The fixed foot of a welding robot (300 a year) ties its slewing reducer to a pedestal, among spatter, and lets a 41 mm lead bundle through. From that axis, X forward and Z up from the pedestal, it meets M16 bolts at X, Y ±158; 10 mm dowels at X −22, Y ±152; the reducer at Z 120, with a 100 mm pilot and ten M10 screws on a 134 mm circle, an 8 mm pin at 18° on the same circle and a grease drain at Y −72; a connector plate at X −280, with M5 screws at Y ±89, Z 14, 80, 146; a 20 x 64 mm stop foot at X −192, with M8 screws at Y ±21; a battery box, M4 at X −258, −228, Y ±74.5, over a board on M3 at X −268, −218, Y ±53; and a lead tray at Z 7, M4 at radius 152 on the diagonals. Above Z 162 the turret turns, and the joints put in 1,200 N m turning and 2,000 N m tilting.

No joint has to lift this piece, so it can be heavy and stiff: ductile iron, sand-cast foot down and then milled. A drum about 298 mm across with 10 mm walls takes the load from a deck, 20 mm thick under the reducer, to four feet, with a gusset at each.

For the feet, tilting over a corner is the worst case: it pulls one floor bolt with up to 2,000 / 0.447 = 4.5 kN. Turning loads each reducer screw with 1,200 / (10 × 0.067) = 1.8 kN. Tilting pulls the hardest-loaded one with 4 × 2,000 / (10 × 0.134) = 6.0 kN, more than any floor bolt gets; an M10 of class 12.9 is tightened to over 40 kN, so the joint stays shut.

The pilot is 12 mm deep; below it a 94 mm opening leaves room for the bundle and the bell mouth that guides it. The underside is open, so the leads can be laid from below, and a box at the rear ends in a 164 x 118 mm window behind the connector plate.

The stop's foot sits in a pocket 14 mm deep. The drive's push of 1,200 / 0.192 = 6.3 kN then bears on the iron, and the M8 screws only keep the foot from tipping. An arm that runs in at speed hits harder: the 6 kg payload alone, at 1.44 m and 171° a second, brings 0.5 × 6 × 4.3² = 55 J, or 7 kN even over all 8 mm of the stop's rubber buffer, and the arm adds more. The foot's end, 20 x 14 mm, begins to crush the iron at about 280 × 250 = 70 kN. That pocket, post and screws hold a run at full speed and reach is not shown; it must be tried on the first robot, before the base goes into series. The top is faced at 158 mm, 4 mm under the turret.

The model, in CadQuery:

```python
"""Base."""

import math
import cadquery as cq

PITCH = {3: 0.5, 4: 0.7, 5: 0.8, 6: 1, 8: 1.25}
TAP_DRILL = {3: 2.5, 4: 3.3, 5: 4.2, 6: 5, 8: 6.8}
CLEARANCE = {10: 11, 16: 18}
LEAD_IN = 0.5
STOCK = 3  # on machined faces of castings
WAYS = {"X": (1, 0, 0), "Y": (0, 1, 0), "Z": (0, 0, 1)}


def polar(r, angle, u=0, v=0):
    return u + r * math.cos(math.radians(angle)), v + r * math.sin(math.radians(angle))


def spaced(count, first=0):
    return [first + 360 * k / count for k in range(count)]


def corners(u0, u1, v0, v1, r):
    """The four corner circles of a rounded rectangle."""
    return [(u1 - r, v0 + r, r), (u1 - r, v1 - r, r), (u0 + r, v1 - r, r), (u0 + r, v0 + r, r)]


def band(circles, grow=0):
    """The outline of a band laid anticlockwise round circles (u, v, r)."""
    rounds = [(cq.Vector(u, v, 0), r + grow) for u, v, r in circles]
    if len(rounds) == 1:
        return cq.Wire.makeCircle(rounds[0][1], rounds[0][0], cq.Vector(0, 0, 1))
    runs = []
    for (a, ra), (b, rb) in zip(rounds, rounds[1:] + rounds[:1]):
        turn = math.atan2((b - a).y, (b - a).x) - math.acos((ra - rb) / (b - a).Length)
        out = cq.Vector(math.cos(turn), math.sin(turn), 0)
        runs.append((a + out * ra, b + out * rb))
    edges = []
    for (p, q), (s, _) in zip(runs, runs[1:] + runs[:1]):
        edges += [cq.Edge.makeLine(p, q), cq.Edge.makeTangentArc(q, (q - p).normalized(), s)]
    return cq.Wire.assembleEdges(edges)


def level(axis, height):
    name = {"X": "YZ", "Y": "XZ", "Z": "XY"}[axis]
    return cq.Plane.named(name, tuple(height * w for w in WAYS[axis]))


def outline(axis, height, circles, grow=0):
    return band(circles, grow).moved(cq.Location(level(axis, height)))


def prism(axis, circles, start, end, grow=0):
    return cq.Solid.extrudeLinear(outline(axis, start, circles, grow), [], cq.Vector(*WAYS[axis]) * (end - start))


def tiers(axis, circles, *steps):
    """Sections for a loft: one outline at each (height, grow)."""
    return [outline(axis, height, circles, grow) for height, grow in steps]


def drafted(axis, circles, start, end, angle=1.2):
    """A boss that narrows from start to end."""
    shrink = abs(end - start) * math.tan(math.radians(angle))
    return cq.Solid.makeLoft(tiers(axis, circles, (start, 0), (end, -shrink)), True)


def drilled(places, d, depth):
    return places.circle(d / 2).extrude(-depth)


def tapped(places, m, depth):
    # the tap drill goes three pitches further
    return drilled(places, m, depth).union(drilled(places, TAP_DRILL[m], depth + 3 * PITCH[m]))


def slot(u, v, angle, length, width):
    return [(*polar(k * length / 2, angle, u, v), width / 2) for k in (-1, 1)]


ZERO_SLOT = 6
J1_PILOT = 100
J1_PCD = 134
BASE_TOP, DRUM_R, BASE_WALL = 158, 149, 10
DECK = (100, 120)
FOOT_XY, FOOT_R, FOOT_H = 158, 30, 32
REAR_X, BOX_HALF = -280, 100
BOARD_X = -243
BOARD_HOLES = (50, 106)
STOP_X = (-202, -182)
STOP_FOOT = (64, 14)
STOP_OUTLINE, STOP_FLOOR = corners(*STOP_X, -STOP_FOOT[0] / 2, STOP_FOOT[0] / 2, 6), BASE_TOP - STOP_FOOT[1]
TRAY_Z = 7
TRAY_EAR_R = 152
TRAY_EARS = spaced(4, 45)
MOUTH_Z = 108
J1_DRAIN_Y, J1_DRAIN_Z = (-148, -72), 108  # a passage in the deck, from outside to the port under the reducer
DATUM_X, DATUM_Y = -22, 152
J1_ZERO = 205  # where the zero slots of base and turret lie
GUSSET = [(-STOCK, 130, 21), (24, 128, 20.3), (48, 100, 19.5), (80, 82, 18.7), (138, 64, 17.4), (146, 60, 11)]  # height, reach, half width

low, high = -STOCK, BASE_TOP + STOCK
skin = cq.Workplane(obj=cq.Solid.makeLoft(tiers("Z", [(0, 0, DRUM_R)], (low, 3.5), (high, 0))))
skin = skin.union(cq.Solid.makeLoft(tiers("Z", corners(REAR_X - 2, -40, -BOX_HALF, BOX_HALF, 8), (low, 3.2), (high, 0))))  # connector box
for angle in spaced(4, 45):
    foot = [(*polar(FOOT_XY * math.sqrt(2), angle), FOOT_R), (*polar(112, angle), 56)]
    skin = skin.union(cq.Solid.makeLoft(tiers("Z", foot, (low, 1), (FOOT_H - 3, 0), (FOOT_H, -3)), True))
for i, j in ((1, 1), (1, -1), (-1, 1), (-1, -1)):
    sections = [
        outline("Z", z, [(i * x, j * (118 + 0.22 * x), r), (i * 54, j * 130, r), (i * (x + 4 if i < 0 else 70), j * 100, r)][:: i * j])
        for z, x, r in GUSSET
    ]
    skin = skin.union(cq.Solid.makeLoft(sections, True))
for side in (1, -1):
    lug = [(DATUM_X, side * DATUM_Y, 12), (DATUM_X, side * 130, 16)]
    skin = skin.union(cq.Solid.makeLoft(tiers("Z", lug, (low, 1), (40, 0), (44, -4)), True))  # datum lug

inner = DRUM_R - BASE_WALL
rooms = (
    cq.Workplane("XZ")
    .polyline([
        (0, -STOCK),
        (inner + 3, -STOCK),
        (inner, DECK[0] - 8),
        (inner - 10, DECK[0] + 2),
        (82, DECK[0] + 2),
        (77, DECK[0] - STOCK),
        (J1_PILOT / 2 - STOCK, DECK[0] - STOCK),
        (J1_PILOT / 2 - STOCK, DECK[1] + STOCK),
        (82, DECK[1] + STOCK),
        (88, DECK[1] - 4),
        (inner - 8, DECK[1] - 4),
        (inner, DECK[1] + 4),
        (inner, BASE_TOP + STOCK),
        (0, BASE_TOP + STOCK),
    ])
    .close()
    .revolve(360, (0, 0, 0), (0, 1, 0))
    .union(prism("Z", corners(REAR_X + 16, -90, -BOX_HALF + 9, BOX_HALF - 9, 10), -STOCK, DECK[0] - STOCK))
    .union(prism("Z", corners(REAR_X + 16, -162, -BOX_HALF + 9.5, BOX_HALF - 9.5, 10), -STOCK, BASE_TOP - 12))
    .union(prism("X", corners(-82, 82, 20, 138, 8), REAR_X - 8, REAR_X + 22))  # window behind the panel
    .cut(drafted("Z", corners(STOP_X[0] - 8, -150, -40, 40, 8), BASE_TOP - 10, STOP_FLOOR - 16, 2))  # metal under the J1 stop
    .cut(prism("Y", [(0, J1_DRAIN_Z, 9.5)], *J1_DRAIN_Y))  # rib round the drain
)

base = skin.cut(rooms)

# machined faces
base = (
    base.cut(prism("Z", corners(-290, 200, -200, 200, 40), -STOCK - 1, 0))
    .cut(prism("Z", [(0, 0, 80)], DECK[0] - STOCK - 1, DECK[0]))
    .cut(prism("Z", [(0, 0, 185), (-275, 95, 40), (-275, -95, 40)], BASE_TOP + STOCK + 1, BASE_TOP))
    .cut(prism("Z", [(0, 0, 88)], DECK[1] + STOCK + 1, DECK[1]))
    .cut(prism("X", corners(-130, 130, -30, 190, 30), REAR_X - STOCK - 3, REAR_X))
    .cut(prism("Y", corners(-32, 32, J1_DRAIN_Z - 9, BASE_TOP + 5, 2), J1_DRAIN_Y[0] - 5, J1_DRAIN_Y[0]))
)

# deck: reducer seat, hub bolts, dowel and drain port
deck = cq.Workplane("XY", origin=(0, 0, DECK[1]))
pilot = (
    cq.Workplane("XZ")
    .polyline([
        (0, MOUTH_Z),
        (J1_PILOT / 2, MOUTH_Z),
        (J1_PILOT / 2, DECK[1] - LEAD_IN),
        (J1_PILOT / 2 + LEAD_IN, DECK[1]),
        (0, DECK[1]),
    ])
    .close()
    .revolve(360, (0, 0, 0), (0, 1, 0))
)
base = (
    base.cut(drilled(deck.polarArray(J1_PCD / 2, 0, 360, 10), CLEARANCE[10], DECK[1] - DECK[0]))
    .cut(pilot)
    .cut(drilled(deck.pushPoints([polar(J1_PCD / 2, 18)]), 8, 10))
    .cut(drilled(deck.pushPoints([(0, J1_DRAIN_Y[1])]), 10, DECK[1] - J1_DRAIN_Z + 4))
)

# floor bolts
feet = cq.Workplane("XY", origin=(0, 0, FOOT_H - 3)).rarray(2 * FOOT_XY, 2 * FOOT_XY, 2, 2)
base = base.cut(feet.circle(32 / 2).extrude(14)).cut(drilled(feet, CLEARANCE[16], FOOT_H - 3))

# top of the connector box: battery, board, J1 stop and blanking bolt
top = cq.Workplane("XY", origin=(0, 0, BASE_TOP))
stop = cq.Workplane("XY", origin=(sum(STOP_X) / 2, 0, STOP_FLOOR))
base = (
    base.cut(drilled(top.pushPoints([(x, y) for x in (-258, -228) for y in (-74.5, 74.5)]), 4, 12))
    .cut(tapped(cq.Workplane("XY", origin=(BOARD_X, 0, BASE_TOP)).rarray(*BOARD_HOLES, 2, 2), 3, 8))
    .cut(prism("Z", STOP_OUTLINE, BASE_TOP, STOP_FLOOR, 0.05))
    .cut(drilled(stop.pushPoints([(0, -21), (0, 21)]), 8, 16))
    .cut(drilled(top.pushPoints([(-193, 89)]), 8, 12))
    .cut(drilled(top.pushPoints([(BOARD_X, 0)]), 16, 12))
)

# At the joint's zero one gauge key drops into the slots of both links, and the encoder is set.
zero_slot = [(*polar(174 + ZERO_SLOT / 2 + run, J1_ZERO), ZERO_SLOT / 2) for run in (0, 8)]
base = base.cut(prism("Z", zero_slot, BASE_TOP, BASE_TOP - 4))

# 10 H7, for the pedestal's two dowels
base = base.cut(cq.Workplane("XY").pushPoints([(DATUM_X, DATUM_Y), (DATUM_X, -DATUM_Y)]).circle(10 / 2).extrude(15))

# tray seats
for a in TRAY_EARS:
    base = base.cut(prism("Z", slot(*polar(TRAY_EAR_R - 9, a), a, 18, 22), 0, TRAY_Z))
base = base.cut(tapped(cq.Workplane("YX", origin=(0, 0, TRAY_Z)).polarArray(TRAY_EAR_R, 45, 360, 4), 4, 10))

# side holes: panel, drain and datum lugs
panel = cq.Workplane("ZY", origin=(REAR_X, 0, 0)).pushPoints([(z, y) for y in (-89, 89) for z in (14, 80, 146)])
drain = cq.Workplane("XZ", origin=(0, J1_DRAIN_Y[0], J1_DRAIN_Z))
base = (
    base.cut(tapped(panel, 5, 10))
    .cut(drilled(drain, TAP_DRILL[8], J1_DRAIN_Y[1] - J1_DRAIN_Y[0]))
    .cut(drilled(drain, 8, 11))
    .cut(tapped(cq.Workplane("ZX", origin=(DATUM_X, DATUM_Y + 12.4, 30)), 6, 10))
    .cut(tapped(cq.Workplane("XZ", origin=(DATUM_X, -DATUM_Y - 12.4, 30)), 6, 10))
)

result = base
```
